Between the handle and the latch of a miniature circuit breaker, a link has to carry about 25 N of push for 20,000 strokes while it turns in both. Each neighbour has a blind hole of 1.6 mm, open toward the cover, and the holes must be held 14.0 mm apart; measured from the case's mid-plane, the handle's hole runs from 0.5 to 4.4 mm, the latch's from 2.3 to 4.6 mm, and the cover's inner wall lies at 7.4 mm. It is dropped in from the cover side before the cover closes, works in dry indoor air, and is needed 300,000 times a year.

Two parallel holes that open to the same side can be joined by one bent wire. The link is a U of hard-drawn 1.5 mm stainless wire with its legs 14.0 mm apart; stainless needs no plating.

The legs end 2.4 mm from the mid-plane, so they stand 2.0 mm deep in the handle and 2.2 mm in the latch. The bends have a middle radius of 1.5 mm and begin at 4.8 mm, above both faces, so only straight wire turns in the holes.

The back of the U reaches 7.05 mm, which leaves 0.35 mm to the cover. The link can't lift by more than that, far less than its legs are deep, so it needs no heads or clips.

The push acts at the back of the U, 2.8 mm from the middle of the latch's bearing. That bends the leg with 25 x 2.8 = 70 N mm, or 70 / 0.331 = 211 MPa. A 1 mm wire would see over three times as much.

The part in FreeCAD (millimetres):

```python
"""Link."""

import math

import FreeCAD as App
import Part
from FreeCAD import Vector

HUB = (-8.5, 62)
CRANK, CRANK_ANGLE = 4.9, 62.5  # the link ends 25 degrees past dead centre, which holds the handle on
SHAFT = (9, 51)
THROW_R = 10  # from the main shaft to the pivot pin
LATCH_ANGLE = 220
LATCH_EYE = 3.6
RESET = 11
LINK_D, LINK_Z, LINK_END = 1.5, 6.3, 2.4


def polar(radius, angle, about=(0, 0)):
    a = math.radians(angle)
    return Vector(about[0] + radius * math.cos(a), about[1] + radius * math.sin(a), 0)


PIVOT = polar(THROW_R, 90, SHAFT)
LINK_ENDS = polar(CRANK, CRANK_ANGLE, HUB), polar(LATCH_EYE, LATCH_ANGLE - RESET, PIVOT)
LINK_L = (LINK_ENDS[1] - LINK_ENDS[0]).Length


def rod(path, diameter):
    start = path.OrderedVertexes[0].Point
    section = Part.Wire(Part.makeCircle(diameter / 2, start, Vector(0, 0, 1)))
    return path.makePipeShell([section], True, True)


# the bends have a radius of LINK_D
low = LINK_Z - LINK_D
bend = LINK_D * math.sqrt(0.5)
a, b = Vector(0, 0, LINK_END), Vector(0, 0, low)
c, d = Vector(LINK_D, 0, LINK_Z), Vector(LINK_L - LINK_D, 0, LINK_Z)
e, f = Vector(LINK_L, 0, low), Vector(LINK_L, 0, LINK_END)
path = Part.Wire([
    Part.LineSegment(a, b).toShape(),
    Part.Arc(b, Vector(LINK_D - bend, 0, low + bend), c).toShape(),
    Part.LineSegment(c, d).toShape(),
    Part.Arc(d, Vector(LINK_L - LINK_D + bend, 0, low + bend), e).toShape(),
    Part.LineSegment(e, f).toShape(),
])
link = rod(path, LINK_D)

result = link
Part.show(result)
```
